Each propeller of a toy quadcopter needs a bumper that meets a flat wall before the blades do, for walls facing up to 50° either side of the arm's outward direction. Datum is the rotor axis at the shells' seam, x outward. Blades sweep a 120 mm radius; their lowest edge is 38 mm up at the tip and 32 mm at a 45 mm radius. The pod is a drum of 25 mm radius with a mouth from 0 to 9.2 mm high, 60° to each side. Inside, screws of 2 mm come up at (14, ±15.6) through posts ending at 0.2 mm, and two ledges at the same height lie near x = -2, y = ±18. Cap posts, 5 mm across, stand at (0, ±12.5). Owners lift the 600 g aircraft by one guard. It lives outdoors, and 200,000 are made a year.

A bumper should bend and spring back, so it is polypropylene. The grade must be stabilised against UV: outdoors, plain polypropylene turns brittle within months, and the rail would then snap where it should bend. A rail of five straight lengths covers the outward side only; a full ring would be three times as long. It passes below the blade tips and stands at least 6 mm ahead of them against a wall.

Two forked spokes carry the rail. The guard is dished, rising outward, and its ribs taper from about 7 mm high at the root to under 4 mm at the rail, as the bending moment falls.

Lifting by the rail puts 6 N about 114 mm outside the screws. Screws alone would have to take that as a pry. Two prongs, 3.6 mm thick, therefore run 18 mm past them onto the ledges. The prongs see about 7 MPa; the rail, gripped at its free end, about 25 MPa.

The spokes' roots are cored from below to avoid sinks. The mould's parting follows the dished underside, and the sprue stands under the tongue, inside the pod.

CAD program (OpenSCAD, mm):

```openscad
// Guard.

$fn = 96;

SEAM = 134;  // height at which the shells meet
GAP = 0.2;  // between mouldings
DRAFT = 1;
CORE_DRAFT = 0.6;  // ribs, bosses and bores
PILOT = 1.6;
BOSS = 4.0;
DRUM_R = 25;
POD_SCREW_R = 21;
POD_SCREW_ANGLE = 48;  // to each side of +x
POD_SCREW = POD_SCREW_R * [cos(POD_SCREW_ANGLE), sin(POD_SCREW_ANGLE)];
// dishes: centre x, lowest z, radius
GUARD_TOP = [-12, 142.3, 432];
GUARD_UNDERSIDE = [-6, 135.5, 355];
RAIL = [[128, 37.7], [90.7, 86], [63, 106.7]];
KNEES = [[96.5, 44], [87.5, 56]];
SPOKE_ROOTS = [[19, 18.2], [14, 20.9]];
FORK = 0.36;
RIB = 4.7;
KNOB_R = 5.5;
KNOB_HOLE = 3.6;
COLLAR_R = 28.6;
COLLAR_ANGLE = 62;
TONGUE_HALF = 20.3;
TONGUE_EDGE = 11;
TONGUE_TOP = 143;
PRONG = 3.6;
PRONG_TIP = -4;
ROOT_CORE = [18.3, 19.7];
ROOT_CORE_D = 2.2;

low = GUARD_UNDERSIDE[1];
high = 171;
foot = SEAM + GAP;
bore = DRUM_R + GAP;

// A whole outline from its half at +y.
function about_x(half) = concat(
    half,
    [for (i = [len(half) - 1 : -1 : 0]) if (half[i][1] != 0) [half[i][0], -half[i][1]]]
);

function oblong(x0, x1, y0, y1) = [[x0, y0], [x1, y0], [x1, y1], [x0, y1]];

// An outline whose sides are radii at the angle to each side of +x.
function sector(angle, inner, outer) =
    let (way = [cos(angle), sin(angle)])
    about_x([[outer * 1.2, 0], outer * way, inner * way]);

// The unit normal to the left of a line from a to b.
function left(a, b) = [a[1] - b[1], b[0] - a[0]] / norm(b - a);

function mitre(m, n) = (m + n) / (1 + m * n);

// The corners of an anticlockwise polygon, drawn in by inset.
function outline(p, inset) =
    let (n = len(p))
    [for (i = [0 : n - 1])
        p[i] + inset * mitre(left(p[(i + n - 1) % n], p[i]), left(p[i], p[(i + 1) % n]))];

// The outline of a rib along a broken line.
function strip(line, width) =
    let (
        last = len(line) - 1,
        sides = [for (i = [0 : last - 1]) left(line[i], line[i + 1])],
        mitres = [for (i = [0 : last])
            width / 2 * mitre(sides[max(i - 1, 0)], sides[min(i, last - 1)])]
    )
    concat(
        [for (i = [0 : last]) line[i] - mitres[i]],
        [for (i = [last : -1 : 0]) line[i] + mitres[i]]
    );

// The outline between the two prongs of a spoke, by shares of their length.
function along(i, share) = SPOKE_ROOTS[i] + (KNEES[i] - SPOKE_ROOTS[i]) * share;
function stem(start, end) = [along(0, end), along(1, end), along(1, start), along(0, start)];

function dish_height(x, y, dish) =
    dish[1] + dish[2] - sqrt(pow(dish[2], 2) - pow(x - dish[0], 2) - pow(y, 2));

module both_sides() {
    children();
    mirror([0, 1, 0]) children();
}

// An anticlockwise outline extruded up from z = root, narrowing toward z = tip.
module slab(points, root, tip, draft = DRAFT, inset = 0) {
    n = len(points);
    bottom = outline(points, inset);
    top = outline(points, inset + (tip - root) * tan(draft));
    polyhedron(
        points = concat(
            [for (p = bottom) [p[0], p[1], root]],
            [for (p = top) [p[0], p[1], tip]]
        ),
        faces = concat(
            [[for (i = [0 : n - 1]) i]],
            [[for (i = [n - 1 : -1 : 0]) n + i]],
            [for (i = [0 : n - 1]) [i, n + i, n + (i + 1) % n]],
            [for (i = [0 : n - 1]) [i, n + (i + 1) % n, (i + 1) % n]]
        )
    );
}

// A round boss or core pin, d across at z = tip and thicker toward z = root.
module peg(d, root, tip, at = [0, 0], draft = CORE_DRAFT) {
    length = abs(tip - root);
    thick = d / 2 + length * tan(draft);
    translate([at[0], at[1], min(root, tip)])
        cylinder(h = length, r1 = root < tip ? thick : d / 2, r2 = root < tip ? d / 2 : thick);
}

// The cored hole for a tapping screw, with its lead-in.
module pilot(mouth, floor, at = [0, 0], d = PILOT) {
    translate([at[0], at[1], 0])
        rotate_extrude()
            polygon([
                [0, mouth - 1], [1.05, mouth - 1], [1.05, mouth],
                [d / 2, mouth + 0.3], [d / 2, floor], [0, floor]
            ]);
}

// What lies above a spherical dish.
module dish(d) {
    rim = 200;
    translate([d[0], 0, 0])
        rotate_extrude($fn = 180)
            polygon(concat(
                [for (r = [0 : 5 : rim]) [r, dish_height(d[0] + r, 0, d)]],
                [[0, dish_height(d[0] + rim, 0, d)]]
            ));
}

module spoke() {
    for (i = [0, 1])
        slab(strip([SPOKE_ROOTS[i], KNEES[i], RAIL[i]], RIB - 0.2), low, high, CORE_DRAFT);
    slab(stem(0.02, FORK), low, high, CORE_DRAFT, -0.5);
}

// The spokes' stems and their roots are cored from below
module spoke_pockets() {
    both_sides() {
        difference() {
            slab(stem(0.045, FORK - 0.03), low, 142.5, CORE_DRAFT, 1.1);
            peg(2 * (COLLAR_R + 0.2), SEAM, 146);
        }
        peg(ROOT_CORE_D, SEAM - 1, TONGUE_TOP - 2.2, ROOT_CORE);
    }
}

module collar() {
    intersection() {
        peg(2 * COLLAR_R, foot, 146);
        slab(sector(COLLAR_ANGLE, 5, 40), foot, 146, CORE_DRAFT);
    }
}

module knob() {
    at = RAIL[2];
    z = dish_height(at[0], at[1], GUARD_UNDERSIDE) + 0.3;
    translate([at[0], at[1], z]) sphere(KNOB_R);
}

module knob_hole() {
    at = RAIL[2];
    z = dish_height(at[0], at[1], GUARD_UNDERSIDE) + 0.3;
    peg(KNOB_HOLE, z + KNOB_R + 1, z - 3, at, 2);
}

module prong() {
    lean = tan(CORE_DRAFT);
    bottom = foot - 1;
    top = TONGUE_TOP + 1;
    intersection() {
        translate([0, TONGUE_HALF + 1, 0])
            rotate([90, 0, 0])
                linear_extrude(PRONG + 2)
                    polygon([
                        [PRONG_TIP, foot], [DRUM_R, foot], [DRUM_R, TONGUE_TOP],
                        [TONGUE_EDGE - 2, TONGUE_TOP], [PRONG_TIP + 0.2, foot + 2.5]
                    ]);
        translate([PRONG_TIP - 1, 0, 0])
            rotate([90, 0, 90])
                linear_extrude(DRUM_R - PRONG_TIP + 2)
                    polygon([
                        [TONGUE_HALF - PRONG + (bottom - foot) * lean, bottom],
                        [TONGUE_HALF - (bottom - foot) * lean, bottom],
                        [TONGUE_HALF - (top - foot) * lean, top],
                        [TONGUE_HALF - PRONG + (top - foot) * lean, top]
                    ]);
    }
}

// What the guard reaches into the pod with: each spoke runs on as a prong, past its screw
module tongue() {
    intersection() {
        union() {
            both_sides() {
                prong();
                peg(BOSS + 0.4, foot, TONGUE_TOP - 0.2, POD_SCREW);
            }
            slab(oblong(TONGUE_EDGE, DRUM_R + 3, 1 - TONGUE_HALF, TONGUE_HALF - 1), foot, foot + 1.6);
        }
        peg(2 * (bore + 1), SEAM, TONGUE_TOP + 1, draft = 0);
    }
}

module frame() {
    difference() {
        union() {
            intersection() {
                union() {
                    slab(strip(about_x([RAIL[2], RAIL[1], RAIL[0]]), RIB), low, high, CORE_DRAFT);
                    both_sides() spoke();
                }
                dish(GUARD_UNDERSIDE);
            }
            collar();
        }
        dish(GUARD_TOP);
        peg(2 * bore, 147, SEAM - 1);
        spoke_pockets();
    }
}

module guard() {
    difference() {
        union() {
            frame();
            both_sides() knob();
            tongue();
        }
        both_sides() {
            knob_hole();
            pilot(foot, TONGUE_TOP + 1, POD_SCREW);
        }
    }
}

guard();
```
